The left side member of a folding wheelchair's seat joins the pan, the lifting linkage and the backrest; 2,000 are needed yearly, for outdoor use. With places as (forward, up) from the lifting arm's pivot and y from the chair's centre plane, it meets that arm (outer face y 70, 10 mm shoulder screw in a 12 mm bush) at (0, 0), a guide link (inner face y 86, 14 mm sleeve on an M8 screw, 3.7 kN) at (39, 33), the backrest's 16 mm axle, in bushes 18 mm outside, at (−117, 173), an 8 mm tie rod on a 10 mm pin at (−141, 190), y 93, pulling 12.8 kN, and the actuator's 16 mm pin at (272, 75), with 4 kN. The pan's underside lies 90.5 up, with M6 bolts at −33, 97 and 232 forward, y 97; the open backrest's 8 mm rail, centred at y 73.5, presses forward and up at (−95, 141), 38 mm from its axle, with 5.2 kN, and folded, the front underside rests on a pad.

So many pivots at different depths would mean a costly weldment or much milling. At 2,000 a year I die-cast the bracket in A380 and machine only the fits, the screw holes and the face under the pan.

The main beam runs from behind the seat forward under the pan. It is 26 mm deep, with a 4.5 mm web and ribs about 4 mm thick that open outboard. Extra ribs thicken the bend behind the seat, where the backrest's load turns into the beam.

The tie rod pulls hardest, so its pin sits in a fork with 8 mm of metal on each side: 12,800 / (2 × 8 × 10) is 80 MPa under the pin. The slot widens upward so that a slide can form it.

A lug 14 mm thick hangs between arm and guide link and carries both pivots. A second lug catches the backrest's rail. Long bosses support the backrest's axle and the actuator's pin.

The model, in CadQuery:

```python
"""Left seat bracket, placed as in the folded chair.

x runs forward from the rear wheels' axle and y up from the floor, so that the lifting arm's pivot on this bracket, ARM_TIP, lies at (2.6, 139.5); ARM_PIVOT is the arm's other end, on the frame.
z is 0 at 82.5 from the chair's centre plane and points inboard; the right bracket, which is drawn first and then mirrored, has it outboard.
A size named ..._Y is a distance from the centre plane. The follower is the guide link.
"""

import math
import cadquery as cq

UP, DOWN = (0, 0, 1), (0, 0, -1)


def polar(centre, radius, angle):
    return centre[0] + radius * math.cos(math.radians(angle)), centre[1] + radius * math.sin(math.radians(angle))


DRAFT = 1.5
SHIM = 1  # of the rings that are chosen from 0.5 to 2 at assembly, to suit welded and bent widths
ARM_L = 265
ARM_FOLDED = 176
ARM_PIVOT = (267, 121)
ARM_TIP = polar(ARM_PIVOT, ARM_L, ARM_FOLDED)
FOLLOWER_PIVOT, FOLLOWER_L = (308, 156), 267  # a little off a parallelogram, so that seat and armrests tip back by 4 degrees as they rise
FOLLOWER_TIP = polar(FOLLOWER_PIVOT, FOLLOWER_L, ARM_FOLDED + 0.5)
ACTUATOR_PIN = (275, 214)
BACK_HINGE = (-114, 312)
TIE_R, TIE_ANGLE = 30, 145  # 12.8 kN in the rod; folded, 10.2 kN when someone leans on the armrest with 500 N
TIE_SEAT = polar(BACK_HINGE, TIE_R, TIE_ANGLE)
TIE_PIN_D = 10
TIE_GAP = 10
BACK_STOP_ANGLE, BACK_STOP_R, BACK_STOP_W = 304, (31, 45), 11  # the lug of each seat bracket that the open backrest leans on: 5.2 kN under 1000 N at its top
LUG_IN_Y = 71
LUG_OUT_Y = 85
BRACKET_OUT_Y = 106
TIE_Y = 93
BACK_RAIL_Y = 69.5
BACK_FLANGE_Y = 46
BACK_RAIL_T = 8
FOLLOWER_PIN_D, FOLLOWER_SUNK = 14, 3  # the followers' sleeves stand in seats, which take their 3.7 kN of shear
AXLE_D = 16
BRACKET_CHIN = [(250, 201.5), (290, 195.5)]
CLAMP_PILOT = 2.9
SEAT_CLAMPS = [(-55, 193), (100, 210)]
PAN_Z = 230
PAN_BOLTS_X, PAN_BOLT_Y = (-30, 100, 235), 97
BRACKET_LEAD = (84, 210)


def circles_of(corners, inset=0.0, least=0.6):
    """The corner circles of an anticlockwise outline (x, y, radius) whose sides are moved in by inset; hollow corners get a negative radius."""
    points, out = [cq.Vector(x, y) for x, y, _ in corners], []
    for k, corner in enumerate(corners):
        a, b = (points[k] - points[k - 1]).normalized(), (points[(k + 1) % len(points)] - points[k]).normalized()
        turn = math.copysign(1, a.cross(b).z)
        radius = turn * max(corner[2] - turn * inset, least)
        centre = points[k] + cq.Vector(-a.y - b.y, a.x + b.x) * ((inset + radius) / (1 + a.dot(b)))
        out.append((centre.x, centre.y, radius))
    return out


def belt(circles, z=0.0):
    """The wire that runs anticlockwise round circles (x, y, radius), and behind those with a negative radius."""
    normals = [math.atan2(b[1] - a[1], b[0] - a[0]) - math.acos((a[2] - b[2]) / math.dist(a[:2], b[:2])) for a, b in zip(circles, circles[1:] + circles[:1])]
    on = lambda c, t: cq.Vector(c[0] + c[2] * math.cos(t), c[1] + c[2] * math.sin(t), z)
    edges = []
    for k, c in enumerate(circles):
        sweep = (normals[k] - normals[k - 1]) % math.tau - (math.tau if c[2] < 0 else 0)
        edges.append(cq.Edge.makeThreePointArc(on(c, normals[k - 1]), on(c, normals[k - 1] + sweep / 2), on(c, normals[k])))
        edges.append(cq.Edge.makeLine(on(c, normals[k]), on(circles[(k + 1) % len(circles)], normals[k])))
    return cq.Wire.assembleEdges(edges)


class Round(list):
    """An outline given by its circles (x, y, radius) instead of its corners."""


def wire(corners, inset=0.0, z=0.0):
    return belt([(x, y, r - inset) for x, y, r in corners] if isinstance(corners, Round) else circles_of(corners, inset), z)


def outline(corners, inset=0.0):
    return cq.Face.makeFromWires(wire(corners, inset))


def slab(corners, *levels):
    """A body through one outline at levels (z, inset)."""
    return cq.Workplane(obj=cq.Solid.makeLoft([wire(corners, inset, z) for z, inset in levels], True))


def lean(height, angle=DRAFT):
    return abs(height) * math.tan(math.radians(angle))


def drafted(corners, low, high, parting=0.0, angle=DRAFT):
    """A body that narrows both ways from the parting."""
    return slab(corners, *[(z, lean(z - parting, angle)) for z in sorted({low, high, min(max(parting, low), high)})])


def pocket(corners, floor, mouth, inset=0.0, angle=DRAFT):
    """A room that widens from its floor to its mouth."""
    return slab(corners, (floor, inset), (mouth, inset - lean(mouth - floor, angle)))


def lattice(corners, wall, ribs, rib, bosses, floor, mouth, radius=1.6, angle=1):
    """The drafted cells that a casting's rim, its ribs (pairs of points) and its bosses (point, diameter) leave between them; sizes hold at the floor."""
    webs = [outline(Round([(*a, rib / 2), (*b, rib / 2)]), -radius) for a, b in ribs]
    discs = [cq.Face.makeFromWires(cq.Wire.makeCircle(d / 2 + radius, cq.Vector(*at), cq.Vector(0, 0, 1))) for at, d in bosses]
    plan = outline(corners, wall + radius).cut(*webs, *discs).clean()
    rims = lambda cell: [cell.outerWire().offset2D(radius + lean(z - floor, angle))[0].moved(cq.Location((0, 0, z))) for z in (floor, mouth)]
    return cq.Compound.makeCompound([cq.Solid.makeLoft(rims(cell), True) for cell in plan.Faces() if cell.Area() > radius**2])


def turned(profile, at):
    """A round body from (diameter, z) pairs; it closes on the axis."""
    points = [(0, profile[0][1]), *((d / 2, z) for d, z in profile), (0, profile[-1][1])]
    return cq.Workplane("XZ", origin=(*at, 0)).polyline(points).close().revolve(360, (0, 0, 0), (0, 1, 0))


def peg(at, d, root, tip, angle=DRAFT):
    """A drafted boss or core pin, d across at its tip."""
    return turned([(d + 2 * lean(tip - root, angle), root), (d, tip)], at)


def drill(body, bores):
    """Cuts holes (at, along, d, depth) in a body; threads are plain."""
    for at, along, d, depth in bores:
        start = cq.Vector(*at) - cq.Vector(*along) * 0.01
        body = body.cut(cq.Solid.makeCylinder(d / 2, depth + 0.01, start, cq.Vector(*along)))
    return body


def boss(at, d, low, high, parting=0.0, angle=DRAFT):
    """A boss that is d across at the parting."""
    return turned([(d - 2 * lean(z - parting, angle), z) for z in sorted({low, high, min(max(parting, low), high)})], at)


def cored(at, d, low, high, parting=0.0):
    """A cored hole that leaves stock for a drill or reamer of d."""
    wide = max(abs(low - parting), abs(high - parting))
    return turned([(d - 0.8 - 2 * lean(wide - abs(z - parting), 1), z) for z in sorted({low - 0.1, high + 0.1, min(max(parting, low), high)})], at)


BRACKET_PARTING_Y = LUG_OUT_Y - 2.5
LUG_IN, LUG_OUT, BRACKET_OUT, PIN_IN, HINGE_IN, STOP_IN = (y - BRACKET_PARTING_Y for y in (LUG_IN_Y, LUG_OUT_Y, BRACKET_OUT_Y, BACK_FLANGE_Y + 1.2 + SHIM, BACK_RAIL_Y + BACK_RAIL_T + 1.2 + SHIM, BACK_RAIL_Y - 1))
BRACKET_HORN = [(-104, 321.6, 13), *((*polar(TIE_SEAT, 16.2, angle), 11.8) for angle in (100, 184))]
BRACKET_BEAM = [(-125, 299, 20), (-120, 180, 26), (70, 187, 60), (*BRACKET_CHIN[0], 60), (*BRACKET_CHIN[1], 14), (290, PAN_Z + 0.6, 2), (-50, PAN_Z + 0.6, 4), (-57, PAN_Z - 2, 4), (-79, PAN_Z - 2, 12), (-79, 283, 14), *BRACKET_HORN]
BRACKET_SEAT = (-56, 300)
BRACKET_LUG = Round([(*ARM_TIP, 13), (*FOLLOWER_TIP, 11), (70, 200, 8), (-30, 200, 8)])
BRACKET_STOP = [(*polar(polar(BACK_HINGE, BACK_STOP_R[k], BACK_STOP_ANGLE), w, BACK_STOP_ANGLE + 90), 2) for k, w in ((0, 0), (1, 0), (1, BACK_STOP_W), (0, BACK_STOP_W))]
BRACKET_STOP_CORE = polar(polar(BACK_HINGE, sum(BACK_STOP_R) / 2, BACK_STOP_ANGLE), BACK_STOP_W / 2, BACK_STOP_ANGLE + 90)
BRACKET_FORK = [(-165, 316.5, 2), (-134.5, 316.5, 3), (-126.5, 306, 1.8), (-124.5, 317, 6), (-122, 323, 6), (-95, 323, 2), (-95, 380, 2), (-165, 380, 2)]  # the tie rod's room in the horn; it also cores the horn's root
BRACKET_RIBS = [((-122, 268), (-82, 284)), ((-122, 250), (-80, 244)), ((-112, 190), (-80, 232)), ((-66, 182), (-68, 228)), ((-66, 182), (-46, 232)), *(((x + 8, 186), (x - 8, 232)) for x in (-6, 24, 62, 126, 164, 208)), ((250, 196), (256, 232))]
BRACKET_THROAT = [(-84.5, 256), *(polar((-67, 240), 17.5, angle) for angle in (185, 220, 255)), (-52, 223.5)]  # a rib along this line thickens the throat
BRACKET_CHORDS = list(zip(BRACKET_THROAT, BRACKET_THROAT[1:]))
BRACKET_HOLES = [BRACKET_LEAD, (9, 216)]  # for a lamp's lead, and for the screws of the mill's fixture
BRACKET_BOSSES = [(BACK_HINGE, 26), (polar(BACK_HINGE, 18, 160), 40), (ACTUATOR_PIN, 26)]
LUG_SEAT = ((*FOLLOWER_TIP, LUG_OUT), DOWN, FOLLOWER_PIN_D, FOLLOWER_SUNK)
SEAT_BRACKET_BORES = [
    ((*BACK_HINGE, BRACKET_OUT), DOWN, 18, BRACKET_OUT - HINGE_IN),
    ((*ARM_TIP, LUG_OUT), DOWN, 12, LUG_OUT - LUG_IN),
    ((*FOLLOWER_TIP, LUG_IN), UP, 8, LUG_OUT - FOLLOWER_SUNK - LUG_IN),
    ((*TIE_SEAT, BRACKET_OUT), DOWN, TIE_PIN_D + 0.05, BRACKET_OUT + 2.5),
    ((*ACTUATOR_PIN, BRACKET_OUT + 1), DOWN, AXLE_D + 0.05, BRACKET_OUT + 1 - PIN_IN),
    *(((x, PAN_Z, PAN_BOLT_Y - BRACKET_PARTING_Y), (0, -1, 0), 6.6, 4.5) for x in PAN_BOLTS_X),
    *(((*at, -2.5), UP, CLAMP_PILOT, 5.5) for at in SEAT_CLAMPS),
]


def bracket_fork():
    """A slot that widens upward, as a slide forms it."""
    middle = TIE_Y - BRACKET_PARTING_Y
    sides = [(y, middle + s * (TIE_GAP / 2 + lean(1) * (y - TIE_SEAT[1]))) for y, s in ((300, -1), (390, -1), (390, 1), (300, 1))]
    slide = cq.Workplane("YZ", origin=(-170, 0, 0)).polyline(sides).close().extrude(80)
    return slab(BRACKET_FORK, (0, 0), (BRACKET_OUT, 0)).intersect(slide)


def make_right_seat_bracket():
    """From the forked horn and the backrest's hinge down behind the seat and forward under its pan, with a lug for arm and follower."""
    bracket = (
        drafted(BRACKET_BEAM, -2.5, BRACKET_OUT, angle=1)
        .cut(lattice(BRACKET_BEAM, 4.4, BRACKET_RIBS + BRACKET_CHORDS, 4, BRACKET_BOSSES, 2, BRACKET_OUT + 1))
        .union(drafted(BRACKET_LUG, LUG_IN, LUG_OUT))
        .union(drafted(BRACKET_STOP, STOP_IN, -2, -2, angle=1))
        .cut(pocket(BRACKET_LUG, -2, LUG_IN - 1, 4, 2))
        .cut(peg(BRACKET_STOP_CORE, 3, STOP_IN - 1, -3, 2))
        .union(boss(ARM_TIP, 25, LUG_IN, 0))
        .union(boss(FOLLOWER_TIP, 21, LUG_IN, 0))
        .union(boss(BACK_HINGE, 25, HINGE_IN, 0, angle=1))
        .union(boss(ACTUATOR_PIN, 25, PIN_IN, BRACKET_OUT + 1, angle=1))
        .cut(bracket_fork())
        .cut(cored(BACK_HINGE, 18, HINGE_IN, BRACKET_OUT))
        .cut(cored(ACTUATOR_PIN, AXLE_D, PIN_IN, BRACKET_OUT + 1))
        .cut(cored(ARM_TIP, 12, LUG_IN, LUG_OUT))
        .cut(cored(FOLLOWER_TIP, 6.8, LUG_IN, LUG_OUT))
    )
    for at in BRACKET_HOLES:
        bracket = bracket.cut(cored(at, 9, -2.5, 2))
    bracket = bracket.cut(peg(polar(ACTUATOR_PIN, 15, 49), 4, BRACKET_OUT + 2, 2, 1))  # cores the corner beside the actuator's pin
    seat = (
        cq.Workplane(origin=(BRACKET_SEAT[0], PAN_Z, -5))
        .box(BRACKET_SEAT[1] - BRACKET_SEAT[0], 5, 35, centered=False)
        .edges("|Z")
        .fillet(1)
    )
    return drill(bracket.cut(seat), [*SEAT_BRACKET_BORES, LUG_SEAT])


result = make_right_seat_bracket().mirror("XY")
```
